- Holds the upper pivot of a cabinet's front door, hidden behind the roof's front.
- Datum: pivot axis, top of the door.
- Pivot: shoulder screw 8 × 30 with an M6 thread 11 mm long, put in from below. Its shoulder ends 24 mm above the door. It must line up with a fixed pin at the door's foot.
- Support: front face of a steel post, 50 mm behind the axis, from 6 to 51 mm inboard. A panel on that face rises to 21 mm above the door.
- The roof is lowered on last. Its side lip reaches 4 mm inboard of the axis and starts 10 mm behind it. The back of its front sheet lies 8.9 mm ahead of the axis, closing in at 10° outboard, and its top 49.5 mm above the door.
- Load: the door weighs about 12 kg (estimate), with its middle 276 mm from the axis and 1,917 mm between the bushes. That pulls 17 N sideways, 27 mm below the end of the shoulder.
- Indoors, up to 95% humidity.
- One a cabinet, 1,000 a year.

The straight way from post to pivot is blocked, because the roof's lip comes down there. The arm is therefore an L: it leaves the post 10 to 34 mm inboard, passes the lip with 6 mm to spare, and turns outboard only ahead of the lip. The eye reaches 7 mm round the axis, which leaves about 1.5 mm to the roof's front sheet.

A flat plate does all this, so it is laser cut from S235, which welds well to the post. At 6 mm thick it gives the M6 screw six turns without a nut, in a place that is hard to reach.

Strength is no issue. With the door just open, 17 N acts 30 mm below the plate's middle and bends the eye's neck, 14 mm wide: 510 N·mm on 14 × 6² / 6 = 84 mm³, or 6 MPa.

Welding shifts the arm a little, so the thread is cut afterwards, in line with the lower pin. Then it is powder coated with the frame, the thread kept bare.

CAD program (CadQuery, mm):

```python
"""Hinge arm. Its origin lies on the pivot axis at the plate's underside, 24 mm above the door; x runs inboard, y back to the post."""

import cadquery as cq

WINDOW_R = 5
M6 = 6
POST_FRONT = -385
HINGE_Y = -435
LEAF_T = 6
ARM_EYE = 7
ARM_X = (10, 34)

(left, right), root = ARM_X, POST_FRONT - HINGE_Y
plan = [
    (-ARM_EYE, -ARM_EYE),
    (right, -ARM_EYE),
    (right, root),
    (left, root),
    (left, ARM_EYE),
    (-ARM_EYE, ARM_EYE),
]

result = (
    cq.Workplane("XY")
    .polyline(plan)
    .close()
    .extrude(LEAF_T)
    .edges("|Z")
    .edges("not >Y")
    .fillet(WINDOW_R)
    .faces(">Z")
    .workplane(origin=(0, 0, 0))
    .hole(M6)
)
```
